We need the piece that joins a hanger plate on top of a switch box to a cover and an earth spring behind the box. Datum: the box's back face is y = 0, its top face z = 0, its centreline x = 0.

The hanger plate's underside is at z = 0 and overhangs the back by 18 mm. It takes two 5 mm rivets at x = ±66, y = 9. The cover's upright rear face is at y = 21 and starts 3 mm above the top face. Its lip passes overhead with its underside at z = 25. Two M6 screws at x = ±76, z = 15 clamp cover, this piece and the earth spring together, the spring at the rear. Plugging in pushes the spring toward the box with up to 300 N. The joint should stay conductive. Indoors, 1,000 a year.

One face is level under the plate and the other upright behind the cover, so this is a plain angle with one bend. I make it from 3 mm DC01, laser cut and folded, with an inside radius of 3 mm. The upright face is then flat from z = 3, where the cover begins.

If all 300 N acts at the screws, 16.5 mm above the middle of the level leg, the bend carries 4,950 Nmm. A width of 176 mm gives 176 x 3² / 6 = 264 mm³, so the stress is 19 MPa. That width also reaches 12 mm past each screw.

The level leg starts at the box's back face and lies under the overhang. The upright leg ends at z = 22, which leaves 3 mm below the lip. Rivet holes are 5.2 mm and screw holes 6.6 mm. Zinc plating, not paint, keeps the clamped faces conductive.

CAD program (CadQuery, mm):

```python
"""Hanger angle. Here the box's back face is y = 466 and its top face z = 475."""

import cadquery as cq


def both(xs, ys):
    """A pattern that is mirrored about x = 0."""
    return [(s * x, y) for s in (1, -1) for x in xs for y in ys]


BACK = 466
TOP = 475
CLEAR = 6.6
HANGER_T = 3
HANGER_Y = 484
CHANNEL_TOP = 502
HANGER_RIVETS = both([66], [475])
CHANNEL_SCREWS = both([76], [490])


def holes(plane, points, d, depth=1200):
    """Holes that reach depth / 2 to each side of the plane."""
    return cq.Workplane(plane).pushPoints(points).circle(d / 2).extrude(depth / 2, both=True)


# Inner face of the upright leg, inner and outer bend radius
y = HANGER_Y + HANGER_T
r_in, r_out = HANGER_T, 2 * HANGER_T

result = (
    cq.Workplane("YZ")
    .workplane(offset=-88)
    .moveTo(BACK, TOP - HANGER_T)
    .lineTo(y + HANGER_T - r_out, TOP - HANGER_T)
    .tangentArcPoint((r_out, r_out))
    .lineTo(y + HANGER_T, CHANNEL_TOP - 5)
    .lineTo(y, CHANNEL_TOP - 5)
    .lineTo(y, TOP + r_in)
    .tangentArcPoint((-r_in, -r_in))
    .lineTo(BACK, TOP)
    .close()
    .extrude(176)
    .cut(holes("XY", HANGER_RIVETS, 5.2))
    .cut(holes("XZ", CHANNEL_SCREWS, CLEAR))
)
```
